- The right hand of a robot that greets and gestures. It grips nothing, and its fingers do not move.
- Datum: the shoulder's axis, with the arm hanging; widths run outward from the robot's centre plane.
- The arm's core is a 10 mm plate whose inner face is 240 mm out. It has 3.4 mm holes at 12 mm forward, 354 mm down and at 26 mm back, 364 mm down.
- The plate's lower edge slopes from 49 mm forward, 358 mm down to 54 mm back, 384 mm down.
- An outer shell covers the wrist from 250 mm outward and ends about 42 mm further down the arm than the plate.
- A cover on the plate's inner face reaches in to 226 mm. The hand enters it through a notch in its lower wall, 58 mm wide and open from 230.7 mm outward.
- The body's widest part reaches 224 mm out, and the hand swings past it.
- The fingertips lie 481 mm down. Children tug them with up to 50 N.
- 300 a year.

A rigid hand with rounded fingers is a thick shape, and solid ABS would sink. I mould it as a shell with 2.5 mm walls, open toward the body, where nobody looks into it. The opening also lets the core out of the mould in one direction. Walls have 1° of draft, the fingers' flanks and the ribs 0.6°.

Three fingers, 19.3 mm wide, stand 22 mm apart, which leaves slits of under 3 mm. A thumb stands in front.

The palm fills the wrist below the plate's edge, just under the shell. A tongue rises from it and lies on the plate's inner face, with two bosses for 2.9 mm tapping screws. The tongue's rounded upper end bears on the plate 6.9 mm above the screws. An inward tug of 50 N, 120 mm below that edge, loads them with 50 × 120 / 6.9 = 870 N, or 435 N each. That wants a pull test. The innermost rim is 231 mm out, 7 mm clear of the body.

A plain tongue would be too weak. An outward tug of 50 N, 100 mm below the plate's lower edge, bends it there with 5000 N mm. A plain trough 55 mm wide and 9 mm deep has a section modulus of 104 mm³ at its rims: 5000 / 104 = 48 MPa, and ABS yields at about 40. So it has four ribs inside, 1.5 mm thick and up to the rim at 231 mm, which run from the tongue's upper wall down through the palm. They raise the modulus to about 205 mm³, and the stress falls to 24 MPa. Two more ribs carry the tongue's side walls on through the palm, whose thin upper wall would give way under their pull. The plate and the shell hide any sink marks over the ribs.

CAD program (CadQuery, mm):

```python
"""Right hand, drawn from the shoulder's axis and the robot's centre plane: x runs forward, y up the arm and z outward, so UP means outward.
It is the mirror image of the left hand, whose points are given below; there x runs backward."""

import cadquery as cq
from math import cos, radians, sin, tan

PILOT = 2.3
WALL = 2.5
TAPER = 1
RIB_TAPER = 0.6
ROOT_R = 1.2
SCREW_BOSS = 5.5
CORE_X = 240
ARM_X = 250
ARM_OUT = 282
WRIST = (-59, -400)
ELBOW_BEND = 14
FOREARM_WIDTH = 106
CUFF = 43
FOREARM = cq.Plane(origin=(*WRIST, 0), xDir=(cos(radians(ELBOW_BEND)), -sin(radians(ELBOW_BEND)), 0), normal=(0, 0, 1))
HAND_IN, HAND_OUT, PALM, TONGUE = 231, ARM_X - 0.3, ((10, FOREARM_WIDTH - 4), (3, CUFF - 0.3)), ((25, 81), (CUFF - 12, CUFF + 22))  # across and along the forearm
FINGER_BACK, FINGER_PAD = [(12, HAND_OUT), (-3, HAND_OUT), (-4, 262), (-14, 262), (-24, 260), (-57, 247.5)], [(-57.5, 238), (-24, 247), (-14, 247), (2, HAND_IN)]  # along the forearm, outward
FINGER_FRONT, FINGER_WIDTH, FINGER_PITCH, KNUCKLE, KNUCKLE_GROOVE = -20.5, 19.3, 22, FINGER_BACK[4], 1
THUMB_AT, THUMB, THUMB_OUT = (-39, -400), (22, 64), 247
HAND_SCREWS = [(-12, -354), (26, -364)]
HAND_RIBS, HAND_RIB_T, HAND_RIB_END = (26, 42, 50, 58, 66, 80), 1.5, 10  # across the forearm, the outer two in line with the tongue's side walls; thickness at the rim; lower end along the forearm

ACROSS_HAND = cq.Plane(origin=(*WRIST, 0), xDir=FOREARM.yDir, normal=FOREARM.xDir)


def tub(size, radius, at, rim, height, edge):
    """A drafted body that narrows from the rim's workplane to a floor of the given size, whose edge is rounded."""
    spread = height * tan(radians(TAPER))
    outline = (
        cq.Sketch()
        .push([at])
        .rect(size[0] + 2 * spread, size[1] + 2 * spread)
        .reset()
        .vertices()
        .fillet(radius + spread)
    )
    return rim.placeSketch(outline).extrude(height, taper=TAPER).faces(">Z").edges().fillet(edge)


def hand_body(depth):
    """Palm, tongue, thumb and three fingers, sunk by depth; they run on inward past the hand's rim."""
    foot, edge = HAND_IN - 5, 1.0 if depth else 2.0

    curl = (
        cq.Workplane(ACROSS_HAND)
        .workplane(offset=-150)
        .polyline([
            (FINGER_BACK[0][0] + 10, foot - 5),
            (FINGER_BACK[0][0] + 10, HAND_OUT),
            *FINGER_BACK[1:],
            (FINGER_BACK[-1][0] - 1.4, foot - 5),
        ])
        .close()
    )
    if depth:
        curl = curl.offset2D(-depth, "intersection")
    curl = (
        curl.extrude(300)
        .edges()
        .filter(lambda e: e.Length() > 299 and e.Center().z > foot + 5)
        .fillet(1.5)
    )

    height = ARM_OUT - 15 - foot
    width = FINGER_WIDTH - 2 * depth + 2 * height * tan(radians(RIB_TAPER))
    body = (
        cq.Workplane("XY", origin=(0, 0, foot))
        .pushPoints([(FINGER_FRONT + FINGER_WIDTH / 2 + k * FINGER_PITCH, -440) for k in range(3)])
        .rect(width, 120)
        .extrude(height, taper=RIB_TAPER)
        .intersect(curl)
    )
    body = (
        body.faces()
        .filter(lambda f: abs(f.normalAt().x) > 0.99)
        .edges()
        .filter(lambda e: e.Center().z > foot + 1 and e.Center().y < -385)
        .fillet(ROOT_R)
    )

    for ((left, right), (low, high)), top in ((PALM, HAND_OUT), (TONGUE, CORE_X)):
        grow = -depth - 0.35
        size = (right - left + 2 * grow, high - low + 2 * grow)
        middle = ((left + right) / 2, (low + high) / 2)
        rim = cq.Workplane(FOREARM).workplane(offset=foot)
        body = body.union(tub(size, 4 + grow, middle, rim, top - depth - foot, edge))

    size = (THUMB[0] - 2 * depth, THUMB[1] - 2 * depth)
    rim = cq.Workplane("XY", origin=(0, 0, foot))
    return body.union(tub(size, 4 - depth, THUMB_AT, rim, THUMB_OUT - depth - foot, edge))


def under_fingers():
    """All that lies inward of the hand's rim."""
    front = FINGER_FRONT - 3
    behind_thumb = (
        cq.Workplane(cq.Plane(origin=(front, 0, HAND_IN + 16), xDir=(0, 1, 0), normal=(1, 0, -tan(radians(3)))))
        .rect(2000, 2000)
        .extrude(500)
    )
    return (
        cq.Workplane(ACROSS_HAND)
        .workplane(offset=-200)
        .polyline([(-150, HAND_IN), (-150, FINGER_PAD[0][1]), (-62, FINGER_PAD[0][1] - 1.2), *FINGER_PAD[1:]])
        .close()
        .extrude(400)
        .intersect(behind_thumb)
        .union(cq.Workplane("XY", origin=(0, -400, 150)).box(400, 400, HAND_IN - 150, centered=(True, True, False)))
    )


def make_left_hand():
    """A shell that is open toward the body"""
    along, out = KNUCKLE

    room = hand_body(WALL)
    rib_length = TONGUE[1][1] - HAND_RIB_END
    spread = 20 * tan(radians(RIB_TAPER))
    for x in HAND_RIBS:  # they stiffen the tongue where it bends over the plate's edge
        rib = (
            cq.Workplane(FOREARM)
            .workplane(offset=HAND_IN - 1)
            .center(x, HAND_RIB_END + rib_length / 2)
            .rect(HAND_RIB_T, rib_length)
            .workplane(offset=20)
            .rect(HAND_RIB_T + 2 * spread, rib_length + 2 * spread)
            .loft(ruled=True)
        )
        room = room.cut(rib)

    hand = hand_body(0).cut(room)

    boss_height = CORE_X - HAND_IN - 1
    for x, y in HAND_SCREWS:
        boss = cq.Solid.makeCone(
            SCREW_BOSS / 2,
            SCREW_BOSS / 2 + boss_height * tan(radians(RIB_TAPER)),
            boss_height,
            cq.Vector(x, y, HAND_IN),
        )
        hand = hand.union(cq.Workplane(obj=boss))

    groove = (
        cq.Workplane(FOREARM)
        .workplane(offset=out - KNUCKLE_GROOVE)
        .moveTo(30, along)
        .box(100, KNUCKLE_GROOVE, ARM_OUT - out + KNUCKLE_GROOVE, centered=False)
    )
    pilots = (
        cq.Workplane("XY", origin=(0, 0, HAND_IN))
        .pushPoints(HAND_SCREWS)
        .circle(PILOT / 2)
        .extrude(CORE_X - HAND_IN)
    )
    return hand.cut(under_fingers()).cut(groove).cut(pilots)


result = make_left_hand().mirror("YZ")
```
